Drive a flail rotor at about 2900 rpm from a belt pulley of 100 mm pitch diameter that turns at 3600 rpm and carries 26 N m. Two 13 mm wedge belts run side by side, 15 mm apart, in ISO 4183 SPA grooves.

The rotor's end is a 25 mm seat, 34.5 mm long, behind a 30 mm shoulder. Its keyway is 8 mm wide, 4 mm deep and 25 mm long, for a key 7 mm high. An M8 bolt with a 36 mm washer closes the end. The belts' middle must lie 17.5 mm from the shoulder. A guard leaves a radius of 74.5 mm round the axis, but one of its posts, between the belts' two runs, comes within 71 mm of the axis.

The flails hit stones, so the torque comes in shocks. The part must come off with the rotor in place. One per mower, 300 a year.

The ratio gives the size: 100 × 3600 / 2900 is 124, so I take a pitch diameter of 125 mm, which gives 2880 rpm. Over the rim it measures 130.5 mm, and 9 mm is left to the guard and 5.8 mm to its post. At this diameter the grooves are cut at 38 degrees.

Two grooves with 10 mm beside each make the pulley 35 mm wide, and the belts' middle falls at 17.5 mm without a hub. That is also 0.5 mm more than the seat, so the end washer clamps the pulley against the shoulder and not the shaft.

The torque is 26 × 1.25 = 32.5 N m, or 2600 N at the key. On 17 mm of straight flank, 3 mm high, that is 51 MPa, which leaves room for shocks. The pulley is turned solid from C45 bar and its keyway is broached right through. It is blackened, so no coat builds up in grooves or bore.

The part in build123d (millimetres):

```python
"""Rotor pulley."""

import math
from build123d import *

KEYWAY = {20: (6, 6, 3.5, 2.8), 25: (8, 7, 4, 3.3)}  # DIN 6885 by shaft: width, height, depth in shaft, depth in hub
SHAFT_D = 25
GROOVE_W = 11
GROOVE_PITCH = 15
GROOVE_EDGE = 10
GROOVE_DEPTH = 11
BELT_BACK = 2.75
GROOVE_ANGLES, SMALL_PULLEY = (34, 38), 118  # the narrower angle up to this diameter
ROTOR_PULLEY_D = 125


def outline(corners):
    """A face through corners; a third number rounds that corner."""
    with BuildSketch() as sketch:
        Polygon(*[corner[:2] for corner in corners], align=None)
        for u, v, radius in (corner for corner in corners if len(corner) == 3):
            fillet(sketch.vertices().sort_by_distance((u, v, 0))[0], radius)
    return sketch.sketch


def block(x, y, z, mode=Mode.ADD):
    """A box between the limits given along each axis."""
    with Locations((sum(x) / 2, sum(y) / 2, sum(z) / 2)):
        Box(abs(x[1] - x[0]), abs(y[1] - y[0]), abs(z[1] - z[0]), mode=mode)


def turned(profile):
    """Revolves corners (radius, z) about z."""
    revolve(Plane.XZ * outline(profile), Axis.Z)


def hub_keyway(shaft, z0, z1):
    width, _, _, depth = KEYWAY[shaft]
    block((0, shaft / 2 + depth), (-width / 2, width / 2), (z0, z1), Mode.SUBTRACT)


def groove_half(height, pitch_d=SMALL_PULLEY):
    """Half the width of a groove so far above its pitch line."""
    return GROOVE_W / 2 + height * math.tan(math.radians(GROOVE_ANGLES[pitch_d > SMALL_PULLEY] / 2))


def rim(pitch_d, grooves, z):
    """The corners of a pulley's rim that begins at z."""
    r, length = pitch_d / 2, 2 * GROOVE_EDGE + (grooves - 1) * GROOVE_PITCH
    corners = [(r + BELT_BACK - 0.5, z), (r + BELT_BACK, z + 0.5)]
    for k in range(grooves):
        middle = z + GROOVE_EDGE + k * GROOVE_PITCH
        corners += [(r + h, middle + way * groove_half(h, pitch_d)) for way, h in ((-1, BELT_BACK), (-1, -GROOVE_DEPTH), (1, -GROOVE_DEPTH), (1, BELT_BACK))]
    return corners + [(r + BELT_BACK, z + length - 0.5), (r + BELT_BACK - 0.5, z + length)]


pitch_d = ROTOR_PULLEY_D
grooves = 2
shaft = SHAFT_D
hub_d = 0
hub_l = 0

hole, corners = shaft / 2, rim(pitch_d, grooves, hub_l)
length, hub = corners[-1][1], [(hub_d / 2, 0), (hub_d / 2, hub_l)] if hub_l else []
with BuildPart() as pulley:
    turned([(hole + 0.5, 0), *hub, *corners, (hole + 0.5, length), (hole, length - 0.5), (hole, 0.5)])
    hub_keyway(shaft, 0, length)

result = pulley.part
```
